Ten times a year a small aircraft needs the black cover for the left side of its body behind the door. It carries no flight load but must keep out rain and come off with hand tools. Positions are y aft of the nose and z above the floor, in mm. It meets a front panel at y 2660 (z 579 to 783) and a tail panel at y 4900 (z 1296 to 1422). The door's edge runs from (2940, 783) up to (3475, 1375), and the deck line follows through (4080, 1453), (4300, 1398) and (4520, 1390). The belly line passes (3270, 655), (3780, 1048), (4050, 1150) and (4480, 1250). The side is flat to y 3540, then curves in at 4.5 m radius to 5.5 degrees. Twenty-four M3 threads hold it: ten in a welded frame, eleven in the skirts of deck and belly, and three in a splice plate on the front panel. Nine more are in three loose battens that only stiffen it. Sun heats it while the frame stays cool.

The cover bends in one direction only, so it can be cut flat. I laser-cut 1 mm 5052 aluminium and paint it black; so thin a sheet springs to the gentle curve as it is screwed on. It weighs 1.7 kg, 0.35 kg more than 2 mm ASA, which needs no paint but grows too much in the sun. Aluminium also screens off radio, so I ask the designer of the flight computers, which sit behind the cabin between the side covers, to lead their satellite antennas up under the plastic deck. Its edge follows the door, deck and belly lines, with a 25 mm radius at the door's lower corner and 150 mm at the belly's corners.

The sheet is 2.23 m long, and being black it can reach 70 °C in strong sun, 50 K above the workshop. ASA would then grow 5 mm at each end. Slots with 2.7 mm of play would stop the last 2.3 mm, and the sheet would bow about 9 mm between screws 300 mm apart. Aluminium grows about a quarter as much. Two of the holes over the frame, at y 3518 and z 1045 and 1175, are 3.4 mm round; their screws are drawn tight and hold the sheet in place. From there its rear end grows 1.6 mm and its front end 1.0 mm.

The other 22 screws into frame, skirts and splice plate stand in round 8.4 mm holes, which let them move 2.7 mm every way. Growth leaves at least 1.1 mm of that for scatter in frame and skirts. These screws have a nylon patch and are turned only until they touch: clamped tight, the sheet could not slide and would still bow about 7 mm. The nine holes for the battens are 3.4 mm round, as the loose battens move with the sheet.

Both joints are 4 mm wide. I ask the designer of the front and tail panels for 1 mm aluminium too, held so that neither grows more than 1.2 mm toward this sheet; their edges stay where they are. The rear joint then closes by 2.8 mm and the front one by 2.2 mm, which leaves at least 1.2 mm for scatter. A 0.5 mm joint would shut after about 9 K. The splice plate moves with the front panel, so its three screws here use 2.2 mm of their play. They must start in the middle of their holes: the plate is set so before its screws in the front panel are drawn tight.

Rain must stay out as well. An M3 button head is 5.7 mm wide and would leave an 8.4 mm hole open all round, so each of those 22 screws has a washer 15 mm wide and 1 mm thick. It still covers the hole when the sheet has moved the full 2.7 mm, and a smear of grease under it keeps water out and lets the sheet slide. The sheet stands about 1 mm off the skirts. Soft foam tape, 2 mm thick and 6 mm wide, closes that gap; it is stuck behind the deck and belly edges, outside the holes. From y 4603 to 4839 the deck has no skirt, as the wing's spars pass there, and about 8 mm stay open between the sheet's edge and the wing's fairing above it. Soft vinyl tape covers that gap and both joints, and is peeled off and renewed when the cover comes off. The seam to the door is 4 to 6 mm wide. A soft rubber strip with an 8 mm bulb fills it, which the door shuts against; its tail is glued behind the sheet's edge.

The part in build123d (millimetres):

```python
"""Port rear panel."""

import math
from bisect import bisect
from build123d import *

SIDES = (1, -1)  # port, starboard
CLEAR = {3: 3.4, 4: 4.5, 5: 5.5, 6: 6.6, 8: 8.4}
BODY_HALF = 318
CABIN_Y = (2300, 3540)
NOSE_TAPER, NOSE_BLEND = 4.5, 3000
TAIL_TAPER, TAIL_BLEND = 5.5, 4500
SNOUT_Y, SNOUT_R, TIP_R = 700, 2600, 60
TAIL_Y = 5860
PANEL_T = 1  # aluminium, painted black
PANEL_GAP = 0.8
PANEL_FLOAT = 2.5  # most screws stand in wide holes under washers, for the frame's scatter and the sheet's growth in the sun
BATTENS = [(2505, 755, -103), (3070, 840, -48), (3240, 1005, -47), (3865, 1345, -92)]
BATTEN_PITCH = 76
SKIRT = 28
NOSE_JOINT = 350
PANEL_START, PANEL_JOINT, SPLICE_SCREW, SPLICE_Z = 315, 2660, 35, (635, 695, 755)
TAIL_JOINT = 4900
PANEL_ENDS = (PANEL_JOINT + 4, TAIL_JOINT - 3.5)  # both joints are 4 wide: the tail panel starts 0.5 behind its joint
FRONT_SILL = [(PANEL_START, 763), (1140, 945), (2305, 1138)]
DOOR_NOTCH = [FRONT_SILL[-1], (2380, 783), (2940, 783), (3475, 1375)]
REAR_SILL = [DOOR_NOTCH[3], (4080, 1453), (4300, 1398), (4520, 1390), (TAIL_JOINT, 1422), (5300, 1478), (TAIL_Y, 1485)]
FRONT_CHINE = [(PANEL_START, 547), (800, 505), (1150, 490), (1700, 502), (2150, 530), (PANEL_JOINT, 579)]
REAR_CHINE = [FRONT_CHINE[-1], (3270, 655), (3780, 1048), (4050, 1150), (4480, 1250), (TAIL_JOINT, 1296), (TAIL_Y, 1370)]
SILL_LINE, CHINE_LINE = FRONT_SILL + REAR_SILL, FRONT_CHINE + REAR_CHINE[1:]
SKIRT_SCREWS = {"Nose deck": (450, 700, 950, 1250, 1550, 1820), "Rear deck": (3600, 3950, 5650, 5810), "Front belly": (450, 800, 2350, 2625, 2695, 2890, 3215), "Step belly": (3380, 3620, 3850), "Tail belly": (3980, 4300, 4750, 4950, 5350, 5780)}
SPARS = {"front": (310, 50.8, 76.2), "rear": (480, 44.45, 44.45)}  # from the leading edge, width, height
SPAR_Z = 8
SHIM_T = 0.76
WINGS = {"Canard": (1160, 540, 0, 3530), "Wing": (4330, 1536, 6.3, 4323)}  # leading edge, underside at the centreline, droop, half span
COWL_VENT = (42, 1602, 1648)
GEAR_Y = 4070
SADDLE = (88, 28.575, 19.05)
FRAME_T = 3.04
FRAME_SCREW = 18
FRAMES = {  # front face, the way its flanges point, heights of the side panel's screws, windows (half width, bottom, top)
    "Nose gear": (1090, -1, (765, 845), [(130, 740, 920)]),
    "Canard front": (WINGS["Canard"][0] + SPARS["front"][0] - SPARS["front"][1] / 2 - SHIM_T - FRAME_T, -1, (770, 900), [(110, 475, 515), (165, 690, 980)]),
    "Canard rear": (WINGS["Canard"][0] + SPARS["rear"][0] + SPARS["rear"][1] / 2 + SHIM_T, 1, (730, 930), [(110, 475, 515), (85, 660, 990)]),
    "Panel": (2250, -1, (640, 760, 880, 1000), [(110, 500, 540), (215, 630, 1010)]),
    "Seat": (2950, -1, (670, 740), [(110, 535, 575)]),
    "Cabin": (3500, 1, (915, 1045, 1175, 1305), [(110, 730, 770)]),
    "Main gear": (GEAR_Y + SADDLE[1], 1, (1230, 1370), [(76, 1220, 1260), (60, 1300, 1430)]),
    "Wing front": (WINGS["Wing"][0] + SPARS["front"][0] - SPARS["front"][1] / 2 - SHIM_T - FRAME_T, -1, (1330,), [(76, 1275, 1315), (112, 1345, 1480)]),
    "Wing rear": (WINGS["Wing"][0] + SPARS["rear"][0] + SPARS["rear"][1] / 2 + SHIM_T, 1, (1352,), [(76, 1290, 1330), (112, 1355, 1440)]),
    "Fin": (5545, 1, (1415,), [(55, 1306, 1346)]),
    "Tail": (TAIL_Y - FRAME_T, -1, (1428,), [(20, 1400, 1440), COWL_VENT]),
}


def sin(degrees):
    return math.sin(math.radians(degrees))


def cos(degrees):
    return math.cos(math.radians(degrees))


def tan(degrees):
    return math.tan(math.radians(degrees))


def straight(rows, at):
    """The value at a station of a line through the rows."""
    k = min(max(bisect([row[0] for row in rows], at), 1), len(rows) - 1)
    (a, p), (b, q) = rows[k - 1][:2], rows[k][:2]
    return p + (q - p) * (at - a) / (b - a)


def course(start, heading, legs, offset=0.0):
    """Edges of a run of straights (length) and arcs (radius, angle; positive to the left), moved to the left by offset."""
    at, edges = Vector(*start), []
    for leg in legs:
        left = Vector(-sin(heading), cos(heading))
        if isinstance(leg, tuple):
            radius = math.copysign(*leg)
            centre = at + left * radius
            spokes = [Vector(sin(heading + leg[1] * k / 2), -cos(heading + leg[1] * k / 2)) for k in range(3)]
            edges.append(Edge.make_three_point_arc(*(centre + spoke * (radius - offset) for spoke in spokes)))
            at, heading = centre + spokes[2] * radius, heading + leg[1]
        else:
            end = at + Vector(cos(heading), sin(heading)) * leg
            edges.append(Edge.make_line(at + left * offset, end + left * offset))
            at = end
    return edges


def strip(start, heading, legs, thickness):
    """The section of a bent sheet whose right-hand face follows the course."""
    right, left = course(start, heading, legs), course(start, heading, legs, thickness)
    return Face(Wire([*right, *left, Edge.make_line(right[0] @ 0, left[0] @ 0), Edge.make_line(right[-1] @ 1, left[-1] @ 1)]))


def outline(corners, radius=0):
    """A polygon with rounded corners: (u, v), or (u, v, a radius of its own)."""
    points, ends, edges = [Vector(*corner[:2]) for corner in corners], [], []
    for k, point in enumerate(points):
        r = corners[k][2] if len(corners[k]) > 2 else radius
        back, ahead = (points[k - 1] - point).normalized(), (points[(k + 1) % len(points)] - point).normalized()
        half = back.get_angle(ahead) / 2
        ends.append((point + back * (r / tan(half)), point + ahead * (r / tan(half))) if half < 89.9 else (point, point))
        if r and half < 89.9:
            edges.append(Edge.make_three_point_arc(ends[-1][0], point + (back + ahead).normalized() * (r / sin(half) - r), ends[-1][1]))
    face = Face(Wire(edges + [Edge.make_line(ends[k - 1][1], ends[k][0]) for k in range(len(ends))]))
    return face if face.normal_at().Z > 0 else -face


def seat(at, out, along=None):
    """Where a screw's head or a unit's foot bears; out points away from the work."""
    return Plane(at, x_dir=along, z_dir=out).location


def taper(run, radius, angle):
    """How far a side has come in, along an arc that leads into a straight taper."""
    arc = min(max(run, 0), radius * sin(angle))
    return radius - math.sqrt(radius**2 - arc**2) + max(run - arc, 0) * tan(angle)


def half_width(y):
    tip = 2 * TIP_R / 3
    if y < tip:
        return half_width(tip) * math.sqrt(max(y, 0.01) * (2 * TIP_R - y) / (tip * (2 * TIP_R - tip)))
    if y < SNOUT_Y:
        return half_width(SNOUT_Y) - SNOUT_R * cos(NOSE_TAPER) + math.sqrt(SNOUT_R**2 - (SNOUT_Y - y + SNOUT_R * sin(NOSE_TAPER)) ** 2)
    return BODY_HALF - taper(CABIN_Y[0] - y, NOSE_BLEND, NOSE_TAPER) - taper(y - CABIN_Y[1], TAIL_BLEND, TAIL_TAPER)


def side_seat(side, y, z, out=PANEL_GAP + PANEL_T):
    """A place on the body's upright side, out from the decks' surface."""
    normal = Vector(side, half_width(y - 0.5) - half_width(y + 0.5), 0).normalized()
    return seat(Vector(side * half_width(y), y, z) + normal * out, normal, (0, 0, 1))


def skirt_seats(name):
    line, way = (SILL_LINE, 1) if "deck" in name else (CHINE_LINE, -1)
    return [side_seat(side, y, straight(line, y) - way * SKIRT / 2) for side in SIDES for y in SKIRT_SCREWS[name]]


CHIN_SEATS = [side_seat(side, (PANEL_START + NOSE_JOINT) / 2, z) for side in SIDES for z in (590, 720)]


def batten_seats(side):
    return [side_seat(side, y + k * BATTEN_PITCH * cos(heading), z + k * BATTEN_PITCH * sin(heading)) for y, z, heading in BATTENS for k in range(3)]


def panel_seats():
    return [*CHIN_SEATS, *batten_seats(1), *batten_seats(-1), *(side_seat(side, y, z) for side in SIDES for y, z in SPLICE_HOLES), *(place for name in SKIRT_SCREWS for place in skirt_seats(name)), *(place for name in FRAMES for place in flange_seats(name))]


REAR_PANEL = [(PANEL_ENDS[0], DOOR_NOTCH[1][1]), (*DOOR_NOTCH[2], 25), *REAR_SILL[:4], *((PANEL_ENDS[1], straight(line, PANEL_ENDS[1])) for line in (REAR_SILL, REAR_CHINE)), *((*corner, 150) for corner in REAR_CHINE[4:0:-1]), (PANEL_ENDS[0], REAR_CHINE[0][1])]
SPLICE_HOLES = [(PANEL_JOINT + way * SPLICE_SCREW, z) for way in (-1, 1) for z in SPLICE_Z]


def frame_face(name, way):
    """y of a bulkhead's front (-1) or rear face."""
    return FRAMES[name][0] + FRAME_T * (way > 0)


def flange_seats(name):
    _, way, heights, _ = FRAMES[name]
    return [side_seat(side, frame_face(name, -way) + way * FRAME_SCREW, z) for side in SIDES for z in heights]


side = 1
corners = REAR_PANEL

lead = 8.5
y = SNOUT_Y - SNOUT_R * (sin(NOSE_TAPER + lead) - sin(NOSE_TAPER))
legs = [(SNOUT_R, -lead), (CABIN_Y[0] - NOSE_BLEND * sin(NOSE_TAPER) - SNOUT_Y) / cos(NOSE_TAPER), (NOSE_BLEND, -NOSE_TAPER), CABIN_Y[1] - CABIN_Y[0], (TAIL_BLEND, -TAIL_TAPER), 2000]
plan = strip((y, half_width(y) + PANEL_GAP), NOSE_TAPER + lead, legs, PANEL_T)
stations = [corner[0] for corner in corners]
plain = [place.position for place in (*batten_seats(side), *flange_seats("Cabin")[1:3])]  # the battens' screws, and the two that hold the sheet in place
with BuildPart() as panel:
    extrude(Plane((0, 0, 0), x_dir=(0, 1, 0), z_dir=(0, 0, -side)) * plan, 2000, dir=(0, 0, 1))
    extrude(Plane.YZ * outline(corners), 400, dir=(side, 0, 0), mode=Mode.INTERSECT)
    for place in panel_seats():
        if place.position.X * side > 0 and min(stations) < place.position.Y < max(stations):
            play = PANEL_FLOAT if all((place.position - at).length > 1 for at in plain) else 0
            with Locations(place):
                Cylinder(CLEAR[3] / 2 + play, 10, mode=Mode.SUBTRACT)
    if min(stations) < PANEL_JOINT:  # a cut that only a front panel needs; it never runs for this one
        fore, aft, z = FRAMES["Canard front"][0], FRAMES["Canard rear"][0] + 3, WINGS["Canard"][1] + SPAR_Z
        extrude(Plane.YZ * outline([(fore, z - 4), (aft, z - 4), (aft, z + 80), (fore, z + 80)], 5), 400, dir=(side, 0, 0), mode=Mode.SUBTRACT)

result = panel.part
```
